The sloping console of a laboratory balance needs a skin that the user presses, reads through and wipes with water or 70% ethanol. Liquid must not get in at the keys.

Measure x from the centre and y up the slope from the console's front edge. The seat is 0.3 mm deep and 200.6 x 95.6 mm, from y = 5.7, with corner radii of 22.3 mm in front and 3.3 mm behind.

Eleven switches lie below: at x = -77, -58, -39, -20, 3 and 27 on y = 27, and in a cross of 18 mm pitch round (67, 68). Their buttons stand 0.2 mm above the seat, give or take 0.3 mm, and move 0.25 mm at 1.6 N. Each has a 15 x 15 mm hollow round it; the one at x = 3, for tare, has 28 x 18 mm.

Clear panes lie flush with the seat: 112 x 38 mm at (-19, 67), 17 mm round at (78, 28) and 7 mm round at (43, 29). Yearly need: 3,000.

One unbroken film over all eleven switches leaves no gap round a key for liquid to enter. It is 0.3 mm polycarbonate, which fills the seat flush, so there is no raised rim to catch a cloth. The keys are formed in the warm film; a router then cuts the openings and corners.

Each key is raised 0.5 mm. Its underside then stands 0.3 mm above the button, which takes up the scatter in button height, so no switch is held down at rest.

Ten keys are 12 mm square and tare is 25 x 15 mm, to be found easily. Their sides slope at 45° and add 0.5 mm all round. That leaves 1 mm of flat film inside each hollow, where the film can flex.

The film is dark, so display, level and lamp need openings: 108 x 34 mm, 13 mm and 3 mm. Each is 2 mm smaller all round than its pane, so the film covers the pane's edge.

The model, in CadQuery:

```python
"""Key film."""

import cadquery as cq

FILM_W, FILM_Y, FILM_R, FILM_T = 200, (6, 101), (22, 3), 0.3
KEY, TARE, KEY_H, ROW_Y, ROW_PITCH, CROSS, KEY_PITCH = (12, 12), (25, 15), 0.5, 27, 19, (67, 68), 18
KEYS = [((-77 + i * ROW_PITCH, ROW_Y), KEY) for i in range(4)] + [((3, ROW_Y), TARE), ((27, ROW_Y), KEY)]
KEYS += [((CROSS[0] + i * KEY_PITCH, CROSS[1] + j * KEY_PITCH), KEY) for i, j in ((0, 1), (-1, 0), (0, 0), (1, 0), (0, -1))]
SCREEN, SCREEN_W, SCREEN_H, LEVEL, LEVEL_D, LAMP, LAMP_D = (-19, 67), 108, 34, (78, 28), 13, (43, 29), 3


def film():
    return (
        cq.Workplane("XY")
        .center(0, sum(FILM_Y) / 2)
        .rect(FILM_W, FILM_Y[1] - FILM_Y[0])
        .extrude(FILM_T)
        .edges("|Z and <Y")
        .fillet(FILM_R[0])
        .edges("|Z and >Y")
        .fillet(FILM_R[1])
    )


def windows():
    screen = cq.Workplane("XY").center(*SCREEN).rect(SCREEN_W, SCREEN_H).extrude(FILM_T).edges("|Z").fillet(3)
    level = cq.Workplane("XY").center(*LEVEL).circle(LEVEL_D / 2).extrude(FILM_T)
    lamp = cq.Workplane("XY").center(*LAMP).circle(LAMP_D / 2).extrude(FILM_T)
    return screen.union(level).union(lamp)


def key_pad(at, w, h):
    outline = cq.Sketch().rect(w + 2 * KEY_H, h + 2 * KEY_H).vertices().fillet(1 + KEY_H)
    return cq.Workplane("XY").center(*at).placeSketch(outline).extrude(KEY_H, taper=45)


part = film().cut(windows())
for at, (w, h) in KEYS:
    pad = key_pad(at, w, h)
    part = part.union(pad.translate((0, 0, FILM_T))).cut(pad)

result = part
```
